- A drone lands on two level skid tubes. This part goes on each tube end, touches the ground and keeps mud out of the tube.
- Datum: the tube's end face and axis. The tube is aluminium, 22 mm outside.
- Clamps on the tube begin 86 mm from its end and reach 14 mm below the axis. They should stay off flat ground.
- Loads: 690 N downward when one skid takes a landing at twice the full weight of 70 kg.
- It must not come off in mud or when the drone is dragged a little, yet be replaceable by hand.
- Stones, stubble, fertiliser, sun.
- Needed: 1,200 a year.

The foot has to be soft, tough in the weather and held without hardware, so I choose a cap moulded in EPDM of 70 Shore A.

Its bore is 21 mm on a 22 mm tube and 39 mm deep. The stretched rubber grips over that whole length, and a small bevel at the mouth helps to start it.

The tread is 42 mm in diameter and keeps that over the last 20 mm of the tube, which puts the axis 21 mm above the ground and the clamps 7 mm clear while there is no load. At 690 N the tube bends by about 2 mm between foot and clamp, and the rubber gives about 3.5 mm more, so about 1.5 mm of room is left. A tread of 35 mm that is held over just 7 mm leaves 3.5 mm of room for about 5 mm of sinking, and the clamps strike flat ground. Only the last two centimetres need the full thickness. Further in, the foot narrows to a 27 mm neck, which saves rubber and stretches more easily over the tube. The closed end is 5 mm thick, so the tube's edge doesn't cut through when the drone slides into a stone. Its rim is bevelled, so that it rides over stubble.

The part in OpenSCAD (millimetres):

```openscad
// Skid foot. A cap in EPDM of 70 Shore A; z = 0 is the skid's end.

$fn = 96;

gear_d = 22;

// the tread keeps its diameter over the tube's last 20
foot_d = 42;
foot_neck_d = 27;
foot_l = 44;
foot_end = 5;
foot_grip = 1;

bore = (gear_d - foot_grip) / 2;

module foot() {
    rotate_extrude()
        polygon([
            [0, 0],
            [bore, 0],
            [bore, foot_end - foot_l + 1],
            [bore + 1, foot_end - foot_l],
            [foot_neck_d / 2, foot_end - foot_l],
            [foot_neck_d / 2 + 1, -30],
            [foot_d / 2, -20],
            [foot_d / 2, 1],
            [foot_d / 2 - 4, foot_end],
            [0, foot_end]
        ]);
}

foot();
```
